- The pin on which a front caster wheel of a robotic mower turns.
- Datum: outer face of one fork leg, on the wheel's axis.
- Fork: two plastic legs with 6.0 mm holes. Outer faces at 0 and 44.4 mm, legs 3.2 mm thick.
- Wheel: plastic, 6.1 mm bore, 37 mm long, between the legs. It turns on the pin at about 95 rpm.
- Load: 15 N in normal running; 88 N if the whole mower rests on one caster.
- Mud, sand and water; no grease.
- Must come out for cleaning without damage to the fork.
- 60,000 a year.

Rust would seize the wheel, so the pin is stainless 304. Its shape is a plain shank with a head, which cold heading makes in one blow without waste.

The shank is 5.9 mm, free in both the fork's holes and the wheel's bore. With the 88 N taken at mid-span between the legs, it bends with 88 x 41.2 / 4 = 906 N mm. Over a section modulus of 20 mm³ that is 45 MPa, well below the steel's yield.

A 10 mm head, 2 mm thick, stops the pin at one leg. At the other end a rolled groove, 5 mm across and 0.75 mm wide, takes a standard push-on clip, which comes off with a screwdriver. The groove starts 45 mm from the head, which leaves 0.6 mm of play over the fork, so the clip doesn't squeeze the legs. It lies outside the leg, where the pin carries no bending.

The model, in CadQuery:

```python
"""Caster axle."""

import cadquery as cq

FORK_GAP = 38
CASTER_AXLE = 5.9
AXLE_GROOVE = (5, 0.75)

FORK_OUT = FORK_GAP / 2 + 3.2
AXLE_GRIP = 2 * FORK_OUT + 0.6
CASTER_AXLE_SECTION = [(0, -AXLE_GRIP - 3), (CASTER_AXLE / 2 - 0.5, -AXLE_GRIP - 3), (CASTER_AXLE / 2, -AXLE_GRIP - 2.4), (CASTER_AXLE / 2, 0), (5, 0), (5, 1.4), (4.4, 2), (0, 2)]


def make_ring(bore, outside, length):
    return cq.Workplane("XY").circle(outside / 2).circle(bore / 2).extrude(length)


axle = (
    cq.Workplane("XZ")
    .polyline(CASTER_AXLE_SECTION)
    .close()
    .revolve(360, (0, 0, 0), (0, 1, 0))
    .cut(make_ring(AXLE_GROOVE[0], 10, AXLE_GROOVE[1]).translate((0, 0, -AXLE_GRIP - AXLE_GROOVE[1])))
)

result = axle
```
